- Passes a servo's torque, 2 N m at stall, into a hollow shaft, and must pass no thrust.
- Datum: the top face of the servo's horn, on its axis.
- Horn: a disc 20 mm across and 3 mm thick, with four M3 threads on a 14 mm circle. Its central screw has a head 5.5 mm across and 3 mm high.
- Shaft: aluminium, 24.9 mm outside, 20 mm bore. A cross slot 10.05 mm wide is open downward, and its roof is 6.5 mm above the datum. Keep at least 1 mm free below the roof.
- On its horn, the piece passes a 14 x 28 mm window during assembly.
- The drive reverses all day, so play would show as a twitch.
- 20 pieces a year.

The slot asks for a plain bar 10 mm wide. Drawn brass flat comes at 10 x 5 mm, so the piece is sawn to length and drilled in a jig, with no milling. Brass also slides well against the aluminium slot.

In the slot it has 0.05 mm of play, little enough for a drive that reverses. That holds only if the bar is truly 10 mm wide, and drawn flat can be out by nearly 0.1 mm: the key would then not enter, or have almost three times the play. A year's 20 keys take little more than half a metre of bar, so measure that bar first, and have the shafts' slots milled 0.05 mm wider than it. At 5 mm thick it leaves 1.5 mm under the slot's roof, so shaft and servo never push on each other.

The 24 mm length crosses the full wall of the tube on both sides. There 2 N m gives about 100 N a side, on some 2.7 x 5 mm of contact, or 7 MPa.

A 6 mm hole clears the head of the horn's central screw. Two 3.2 mm holes, 7 mm to each side, take M3 screws into the horn; their heads stay within the shaft's 20 mm bore.

The part in CadQuery (millimetres):

```python
"""Drive key."""

import cadquery as cq

KEY_L = 24
KEY_W = 10
KEY_T = 5
KEY_BORE = 6
HORN_PCD = 14
CLOSE_M3 = 3.2
SIDES = (1, -1)
HORN_SCREWS = [point for side in SIDES for point in ((0, side * HORN_PCD / 2), (side * HORN_PCD / 2, 0))]
KEY_SCREWS = HORN_SCREWS[::2]

key = (
    cq.Workplane("XY")
    .box(KEY_W, KEY_L, KEY_T, centered=(True, True, False))
    .faces(">Z")
    .workplane(origin=(0, 0, KEY_T))
    .hole(KEY_BORE)  # over the horn's screw
    .faces(">Z")
    .workplane(origin=(0, 0, KEY_T))
    .pushPoints(KEY_SCREWS)
    .hole(CLOSE_M3)
)

result = key
```
